- Hand-lifted front door of a benchtop laboratory analyzer. Datum: x from the middle, y back from the front face, z up from the bench.
- It closes an opening 200 wide, z 102 to 278, in a flat floor at y 66. The recess round it is 216 wide and z 32 to 457 at y 45, narrowing to 214 and z 34 to 433 at y 100.
- Two torque hinges, 3 N m each: axis y 60, z 410; leaves at y 54, M4 at x -67 and 43, z 376 and 396.
- At 100° its top edge lands on a level ledge at z 391.3.
- A cover lies on its front at y 45, from the door's lower edge at z 56 up to z 223: M4 at x ±85, z 76 and 188. No fixings show. Two dots, 3 mm wide and 2 deep, are sunk in the door just above it, at x ±78.
- Magnets 8 x 3, facing back: (±89, 57.5, 91) and (-70, 72, 430). Coded magnet at y 54: M4 at x ±11, z 292.5.
- 300 a year.

The door needs a curved top, ribs and many seats in one piece, at 300 a year. I cast it in polyurethane in a closed tool and paint it. The wall is 4 mm.

It is 211 mm wide, which leaves 2.5 mm each side at its face. The top rolls back at 34 mm radius and ends 10° short of its crest. So the roll leaves the tool straight, and after 100° of swing the end face lies flat on the ledge. That edge is the stop, so four 4 mm gussets back the roll.

The gussets end square at z 300. Rounded lower ends would start at z 299 on the wall but at z 281 at their free edge, an undercut of 18 mm that locks the door in the tool. Gussets and side ribs have 0.5° of draft a side; the magnet boss inside the roll has 1°, like the other bosses.

Two side ribs reach back to y 66 and land on the floor 1.6 mm outside the opening.

Hinges and coded magnet screw into cast-in M4 inserts in 14 mm bosses. The bosses stand 5 mm off the wall, so 3 mm of skin remains in front of each 6 mm insert. Magnets sit in 8.2 mm pockets. The cover's four screws pass through from behind, out of sight.

The model, in CadQuery:

```python
"""Door panel."""

from math import cos, radians, sin, tan
import cadquery as cq

SIDES = (-1, 1)
CLEAR = {4: 4.5}  # clearance holes


def grid(dx, dy, x=0, y=0):
    """The corners of a rectangle about x, y, or a pair of points if one side is 0."""
    return sorted({(x + i * dx / 2, y + j * dy / 2) for i in SIDES for j in SIDES})


WIDTH = 508
TOP = 465
SHELL_Y = 115
DRAFT = tan(radians(0.5))
FLOOR_Y = 66
DOOR_X, DOOR_Y, DOOR_WALL, DOOR_R, ROLL_R, DOOR_OPEN, GUSSETS, GUSSET_L = 105.5, 45, 4, 40, 34, 100, (-85, -25, 25, 85), 110
COVER_Z = (56, 223)
DOT_X = 78
HINGE_Y = 60
HINGE_Z = 410
HINGE_OFF = 6
LEAF_W = 24
DOOR_INSERTS = [(s * 55 - LEAF_W / 2, HINGE_Z + z) for s in SIDES for z in (-14, -34)]
COVER_INSERTS = grid(170, 112, 0, 132)
INSERT_D = 5
INSERT_L = 6
MAGNET_D = 8
MAGNET_L = 3
MAGNET_Y = 57.5
DOOR_MAGNETS = [(s * 89, 91) for s in SIDES]
GUARD_Z = 292.5
CODE_INSERTS = grid(22, 0, 0, GUARD_Z)
UP_MAGNET = (-70, HINGE_Z + 20)
UP_MAGNET_Y = 72


def rib(x0, x1, y0, y1, z0, z1):
    """A block between limits, drafted on all sides towards the back."""
    dx, dy, dz, slope = x1 - x0, y1 - y0, z1 - z0, DRAFT * (y1 - y0)
    return cq.Workplane("XY", origin=(x0, y0, z0)).wedge(dx, dy, dz, slope, slope, dx - slope, dz - slope, centered=False)


def rods(d, y, depth, points):
    """Rods at x, z points, from y towards the front."""
    return cq.Workplane("XZ", origin=(0, y, 0)).pushPoints(points).circle(d / 2).extrude(depth)


def bosses(d, y, height, points):
    """Drafted bosses at x, z points, that rise from y towards the back."""
    cone = cq.Solid.makeCone(d / 2 + 2 * DRAFT * height, d / 2, height, cq.Vector(0, 0, 0), cq.Vector(0, 0, -1))
    return cq.Workplane("XZ", origin=(0, y, 0)).pushPoints(points).eachpoint(cone, True, combine=True)


back, roll_y = DOOR_Y + DOOR_WALL, DOOR_Y + ROLL_R
edge, beyond = ((roll_y + r * cos(radians(DOOR_OPEN)), HINGE_Z + r * sin(radians(DOOR_OPEN))) for r in (ROLL_R - DOOR_WALL, TOP))

door = (
    cq.Workplane("YZ")
    .center(roll_y, HINGE_Z / 2)
    .slot2D(HINGE_Z + 2 * ROLL_R, 2 * ROLL_R, 90)
    .slot2D(HINGE_Z + 2 * (ROLL_R - DOOR_WALL), 2 * (ROLL_R - DOOR_WALL), 90)
    .extrude(WIDTH / 2, both=True)
    .intersect(
        cq.Workplane("YZ")
        .polyline([(0, COVER_Z[0]), (roll_y, COVER_Z[0]), (roll_y, HINGE_Z), beyond])
        .close()
        .extrude(WIDTH / 2, both=True)
    )
)

gusset = (  # gussets behind the roll, which is the door's stop; they end square, to leave the tool
    cq.Workplane("YZ")
    .center(roll_y, HINGE_Z - GUSSET_L / 2)
    .slot2D(GUSSET_L + 2 * ROLL_R - DOOR_WALL, 2 * ROLL_R - DOOR_WALL, 90)
    .extrude(DOOR_WALL, both=True)
    .intersect(
        cq.Workplane("YZ")
        .polyline([(0, 0), (FLOOR_Y - 1, 0), (FLOOR_Y - 1, HINGE_Z), edge, beyond])
        .close()
        .extrude(DOOR_WALL, both=True)
    )
    .intersect(rib(-DOOR_WALL / 2, DOOR_WALL / 2, back - 1, roll_y, HINGE_Z - GUSSET_L, HINGE_Z + ROLL_R))
)
for x in GUSSETS:
    door = door.union(gusset.translate((x, 0, 0)))

door = door.intersect(
    cq.Workplane("XZ")
    .rect(2 * DOOR_X, 2 * (HINGE_Z + ROLL_R))
    .extrude(-SHELL_Y)
    .edges("|Y")
    .fillet(DOOR_R)
)

for x in (-DOOR_X, DOOR_X - DOOR_WALL):  # ribs that land beside the opening; they end below the rounded corners
    door = door.union(rib(x, x + DOOR_WALL, back, FLOOR_Y, COVER_Z[0] + DOOR_WALL, HINGE_Z - 7))

# boss inside the roll, ending within its wall
roll = cq.Workplane("YZ").center(roll_y, HINGE_Z).circle(ROLL_R - DOOR_WALL / 2).extrude(DOOR_X, both=True)
door = door.union(bosses(14, UP_MAGNET_Y - ROLL_R, ROLL_R, [UP_MAGNET]).intersect(roll))

insert_y = HINGE_Y - HINGE_OFF
door = (
    door.union(bosses(14, back, insert_y - back, DOOR_INSERTS + CODE_INSERTS))
    .cut(rods(INSERT_D, insert_y, INSERT_L, DOOR_INSERTS + CODE_INSERTS))
    .union(bosses(14, back, MAGNET_Y - back, DOOR_MAGNETS))
    .cut(rods(MAGNET_D + 0.2, MAGNET_Y, MAGNET_L, DOOR_MAGNETS))
    .cut(rods(MAGNET_D + 0.2, UP_MAGNET_Y, MAGNET_L, [UP_MAGNET]))
    .cut(rods(CLEAR[4], back, DOOR_WALL, COVER_INSERTS))
    .cut(rods(3, DOOR_Y + DOOR_WALL / 2, DOOR_WALL / 2, [(s * DOT_X, COVER_Z[1] + 1.5) for s in SIDES]))
)

result = door
```
